This part keeps the battery on top of a palm-sized quadcopter, and comes off by hand to change it.

- Datum: the midpoint between two rows of upright pins. Each row has eight 0.5 mm square pins at 2 mm pitch; the rows are 25 mm apart.
- It rides on two bought sockets, one for each row: surface-mount, open right through, 2.4 x 16.4 mm and 3.5 mm high, fixed to its underside. The pins may come up through them by 1.4 mm.
- Battery: 18 mm wide, 32 mm long, lying between and along the rows, directly underneath.
- Load: 2 N up from the battery when the craft lands upside down.
- Mass: 1.5 g at most without the sockets, since it comes off the lift.
- Quantity: 5,000 a year.

Surface-mount sockets need soldered lands, so the holder is itself a circuit board: 1.6 mm FR4, routed, with no mould to pay for.

At 30 x 23 mm it covers both pin rows, with 2 mm of board outside the holes. Those are 0.9 mm, so the square pins, 0.71 mm across corners, can rise into the board. The 1.4 mm they come up stays within its thickness, so no tips stand out on top.

A window of 17 x 19.2 mm takes out about 1 g and leaves about 1 g. The battery can't pass it: the 32 mm length runs under both end bars. These are 1.9 mm wide. With 1 N at the middle of each, and 22.6 mm between the sockets, bending is 1 x 22.6/4 / (1.9 x 1.6²/6) = 7 MPa.

The outer corners have 4 mm radii. Two rows of four 0.5 mm holes on one edge let the board snap out of its panel.

CAD program (CadQuery, mm):

```python
"""Holder board."""

import cadquery as cq

BOARD_T = 1.6
HOLDER_W = 30
HOLDER_L = 23
HOLDER_R = 4
WINDOW_W, WINDOW_L, WINDOW_R = 17, 19.2, 1
BITE_X, BITE_D, BITE_PITCH, BITE_COUNT = 9.5, 0.5, 0.8, 4  # drilled rows along which it breaks from the panel
ROW_GAP, PIN_PITCH, PIN_COUNT, PIN_HOLE_D = 25, 2, 8, 0.9

window = (
    cq.Workplane("XY")
    .rect(WINDOW_W, WINDOW_L)
    .extrude(BOARD_T)
    .edges("|Z")
    .fillet(WINDOW_R)
)

bites = [
    (x + (i - (BITE_COUNT - 1) / 2) * BITE_PITCH, HOLDER_L / 2)
    for x in (-BITE_X, BITE_X)
    for i in range(BITE_COUNT)
]

holder = (
    cq.Workplane("XY")
    .rect(HOLDER_W, HOLDER_L)
    .extrude(BOARD_T)
    .edges("|Z")
    .fillet(HOLDER_R)
    .cut(window)
    .faces(">Z")
    .workplane(origin=(0, 0, BOARD_T))
    .rarray(ROW_GAP, PIN_PITCH, 2, PIN_COUNT)
    .hole(PIN_HOLE_D)
    .cut(cq.Workplane("XY").pushPoints(bites).circle(BITE_D / 2).extrude(BOARD_T))
)

result = holder
```
